A rover's wheel is a hollow drum built from two equal shells, welded together over a central disc 294.8 mm across and 4 mm thick. This is one shell. From the wheel's middle plane, it ends at a 1 mm dust cover, 278 mm across, whose outer face is at 82.5 mm and which takes six M3 screws on a 214 mm circle. A hub drive 100 mm across must pass through the open side, with room for a hand tool. Tread bars are welded on outside and end at a radius of 155 mm. Up to 790 N comes through them, and the wheel leans several degrees when it steers. The ground is sand and stones; 24 shells a year.

A leaning wheel with a straight cylinder would stand on its edge. I crown the tread: 298 mm across at the middle plane, falling to about 283 at the side on an arc of 444 mm radius. It slopes 10 degrees near the edge, so a wheel that leans less than that still bears inside it. Double curvature also stiffens thin sheet.

Spinning suits a round shell in these numbers, as one former makes all 24. I use 5052 sheet, 1.5 mm thick, which forms well and welds to disc and bars. The corner has a 3 mm inside radius, since a sharp one would thin the sheet.

The side turns inward to a flat ring with a 190 mm mouth. That passes the drive with 45 mm to spare all round and still leaves 12 mm from the mouth to the centre of the cover's screws. Sheet this thin holds no thread, so six 4.2 mm holes take clinch nuts.

CAD program (OpenSCAD, mm):

```openscad
// Drum half. z = 0 is the outer face of the dust cover; the wheel's middle plane is at z = 82.5.

$fn = 240;
eps = 0.01;

WHEEL_W = 165;
FACE_R = 142;
CROWN_R = 149;
DRUM_T = 1.5;
DRUM_EDGE_R = 3;
DRUM_MOUTH_D = 190;
COVER_T = 1;
COVER_PCD = 214;
COVER_SCREWS = 6;
CLINCH_HOLE = 4.2;
CROWN_RUN = WHEEL_W / 2 - COVER_T - DRUM_EDGE_R;
CROWN_ARC = (pow(CROWN_RUN, 2) + pow(CROWN_R - FACE_R, 2)) / (2 * (CROWN_R - FACE_R));

// The edge's inner and outer rounds share one centre, tangent to floor and tread.
EDGE_OUTER_R = DRUM_EDGE_R + DRUM_T;
EDGE_Z = COVER_T + EDGE_OUTER_R;
EDGE_X = crown(WHEEL_W / 2 - EDGE_Z, -EDGE_OUTER_R);
EDGE_ANGLE = asin((WHEEL_W / 2 - EDGE_Z) / (CROWN_ARC - EDGE_OUTER_R));
EDGE_STEPS = 8;
CROWN_STEPS = 10;

// Radius of the tread, raised by lift, at z from the wheel's middle.
function crown(z, lift = 0) =
    CROWN_R - CROWN_ARC + sqrt(pow(CROWN_ARC + lift, 2) - z * z);

// One skin of the drum, from its mouth round the edge and up to the wheel's middle.
function skin(inset) = concat(
    [[DRUM_MOUTH_D / 2, COVER_T + inset]],
    [for (k = [0 : EDGE_STEPS])
        let (a = -90 + (90 - EDGE_ANGLE) * k / EDGE_STEPS, r = EDGE_OUTER_R - inset)
        [EDGE_X + r * cos(a), EDGE_Z + r * sin(a)]],
    [for (k = [1 : CROWN_STEPS])
        let (z = (CROWN_ARC - inset) * sin(EDGE_ANGLE * (1 - k / CROWN_STEPS)))
        [crown(z, -inset), WHEEL_W / 2 - z]]
);

function reversed(points) = [for (i = [len(points) - 1 : -1 : 0]) points[i]];

// Places its children on a bolt circle at height z.
module circle_of(pcd, count, z, start = 0) {
    for (k = [0 : count - 1])
        rotate([0, 0, start + 360 * k / count])
            translate([pcd / 2, 0, z])
                children();
}

module hole(d, depth) {
    translate([0, 0, -depth - eps])
        cylinder(d = d, h = depth + 2 * eps, $fn = 48);
}

// the crowned drum is two spun halves, welded at its middle
module drum() {
    difference() {
        rotate_extrude()
            polygon(concat(skin(0), reversed(skin(DRUM_T))));
        circle_of(COVER_PCD, COVER_SCREWS, COVER_T + DRUM_T)
            hole(CLINCH_HOLE, DRUM_T);
    }
}

drum();
```
